A steering column needs a fixed outer tube that carries a ring motor and keeps it from turning. Measured upward from the steering gear's shoulder, a 37.5 mm collar on the gear is 30 mm long and has an M5 threaded hole in its side at 15 mm. The motor's 42 mm clamp grips from 470 to 505 mm. A 25 mm shaft turns inside, pinned over 37 mm of the gear's 17 mm input with 0.25 mm of play, and a 46 mm hole in the console surrounds the column. The motor reacts with 20 N m at peak, and a rider may lean on the wheel with 150 N, 600 mm above the collar's top. Splashing water reaches it. 200 a year.

The neighbours ask for a tube that fits over the collar and into the clamp. A 42 x 2 mm tube in S235 does both without turning: its 38 mm bore goes over the 37.5 mm collar, and the shaft has 6.5 mm of room all round. In the console's hole 2 mm remain on each side.

It is sawn to 505 mm, from the gear's shoulder to the top of the clamp. One 5.5 mm hole, through one wall 15 mm from the lower end, takes the M5 screw that stops it turning. At 20 N m that screw presses with 20 / 0.020 = 1 kN on 5 x 2 mm of wall: 100 MPa.

A rider's 150 N gives 90 N m at the collar, or 38 MPa in the tube. On the bare collar the tube has 0.5 mm of play: over 30 mm of collar it lets the wheel rock by 10 mm each way, but the shaft inside stops it after 4 mm. The rider's 90 N m then bends the gear's 17 mm input, at 190 MPa, instead of the tube. So the collar is wrapped in steel shim before the tube is fitted, 30 mm wide and 105 mm long, with its ends clear of the screw. On a 38 mm bore, a thickness of 0.2 mm leaves 0.1 mm of play, or 2 mm at the wheel. The rider bends the tube by 1 mm more, and these 3 mm stay within the shaft's 4, so that the tube takes the load. The bore of bought tube can be 0.2 mm wider or narrower, so the shim is picked for each tube in steps of 0.05 mm: the thickest over which the tube still slides.

The part in OpenSCAD (millimetres):

```openscad
// Column jacket. z runs up the column from the steering wheel's rim; the gear's shoulder lies at z = -630.
// Slides over the gear's collar, which is wrapped in steel shim picked for each tube.

$fn = 96;

bore = 38;
outside = 42;
width = 505;
shoulder = -630;

clear_5 = 5.5;    // clearance hole for M5
hole_z = -615;
hole_depth = 5;

eps = 0.01;

module ring(bore, outside, width) {
    difference() {
        cylinder(d = outside, h = width);
        translate([0, 0, -eps])
            cylinder(d = bore, h = width + 2 * eps);
    }
}

module column_jacket() {
    difference() {
        translate([0, 0, shoulder])
            ring(bore, outside, width);

        // screw hole through the front wall only
        translate([outside / 2 + eps, 0, hole_z])
            rotate([0, -90, 0])
                cylinder(d = clear_5, h = hole_depth + eps);
    }
}

column_jacket();
```
